- Shields a magnetic drive from the 320 °C plate above and drains spilled water and ethanol. One per stirrer, 10,000 a year.
- Heights are from the housing's seat, positions from the plate's axis.
- Three M4 studs at 52 mm radius, at 30, 150 and 270°. Earthed pads, 8.4 mm across, support the part at 3.8 mm; 7 mm spacers stand on it. One may carry 200 N.
- Below: a 52 mm rotor, top at 6.2 mm, 2,000 rpm. Its field must pass.
- Above: a 4 mm insulating disc rests on this part, under a steel plate at 13.15 mm.
- The hot plate's rim, 133 mm inside, ends at 13.7 mm.
- Rubber seal on the seat: a bead 1.5 mm high at 62 mm radius, and a wall of 131.6 mm bore up to 4.8 mm, notched 14 mm wide at -x.
- Passing through: an 8 x 18 mm bush at x = -44; 3 mm sensor tubes at x = 44, y = ±5.

A thin cup can shield, seal and drain at once. Stainless 304 lets the field through and draws well. At 0.6 mm it adds little distance above the magnets. It is blanked, drawn and domed, then pierced so the holes stay true.

- **Wall.** 131.6 mm across and 14 mm high, it stands 0.7 mm inside the hot rim and rises 1.5 mm past its lower edge, so drips fall outside.
- **Dome.** Raised 7 mm, it leaves 2 mm of air over the rotor and carries the insulating disc.
- **Terrace.** It rests on the pads, 2.6 mm above the gutter. Three 5 mm stud holes and two 10 x 20 mm slots lie here, out of the spill. Under one spacer, 200 / 18.8 = 11 MPa.
- **Gutter.** Its underside squeezes the bead by 0.3 mm. A 12 x 3 mm drain at -x has its sill 0.7 mm above the gutter's floor; that last depth must dry off.

Black enamel covers the outside, except the floor, which makes the earth contact. The inside stays bright to reflect heat.

The model, in CadQuery:

```python
"""Collar. A cup, bright inside, whose dome shields the drive. Its holes lie on a terrace, and the gutter round that drains outward.

Origin on the plate's axis, at the gutter's underside, 1.2 mm above the housing's seat.
"""

from math import cos, radians, sin
import cadquery as cq


def polar(r, angle):
    return r * cos(radians(angle)), r * sin(radians(angle))


def both(x, y):
    return [(x, y), (-x, y)]


COLLAR_D, COLLAR_H, COLLAR_T, COLLAR_R = 131.6, 14, 0.6, 2.6
DOME_R, DOME_FOOT, DOME_H, TERRACE_R, TERRACE_FOOT, TERRACE_H = 28.5, 35, 7, 57, 60.5, 2.6  # the collar's floor
DRAIN_W = 12
DRAIN_H = 3
DRAIN_SILL = 1.3
STUD_R = 52
STUD_HOLE = 5
STUDS = [polar(STUD_R, angle) for angle in (30, 150, 270)]  # these carry the plate
FEED_R = 44
FEED_PITCH = 10
FEED_SLOT = 9


def collar_form(grow, height=COLLAR_H):
    """The solid inside the collar (grow 0), or inside its outer face (grow COLLAR_T)."""
    r, floor, shift = COLLAR_D / 2 - COLLAR_T + grow, COLLAR_T - grow, grow / 3
    bends = [(DOME_R, DOME_H, 4 - grow), (DOME_FOOT, TERRACE_H, 3 + grow), (TERRACE_R, TERRACE_H, 2.4 - grow), (TERRACE_FOOT, 0, 1.8 + grow)]
    points = [(0, floor + DOME_H), *[(x - shift, floor + z) for x, z, _ in bends], (r, floor), (r, height), (0, height)]
    section = cq.Sketch().polygon([*points, points[0]])
    for x, z, radius in (*bends, (r, 0, COLLAR_R - COLLAR_T + grow)):
        section = section.vertices(cq.selectors.NearestToPointSelector((x, floor + z, 0))).fillet(radius).reset()
    return cq.Workplane("XZ").placeSketch(section).revolve(360, (0, 0, 0), (0, 1, 0))


collar = collar_form(COLLAR_T).cut(collar_form(0))

terrace = cq.Workplane("XY", origin=(0, 0, TERRACE_H))
stud_holes = terrace.pushPoints(STUDS).circle(STUD_HOLE / 2).extrude(COLLAR_T)
feed_slots = (
    terrace.pushPoints(both(FEED_R, 0))
    .slot2D(FEED_PITCH + FEED_SLOT + 1, FEED_SLOT + 1, 90)
    .extrude(COLLAR_T)
)
drain = (
    cq.Workplane("YZ", origin=(-TERRACE_FOOT - 1, 0, DRAIN_SILL + DRAIN_H / 2))
    .rect(DRAIN_W, DRAIN_H)
    .extrude(-10)
    .edges("|X")
    .fillet(1)
)

result = collar.cut(stud_holes).cut(feed_slots).cut(drain)
```
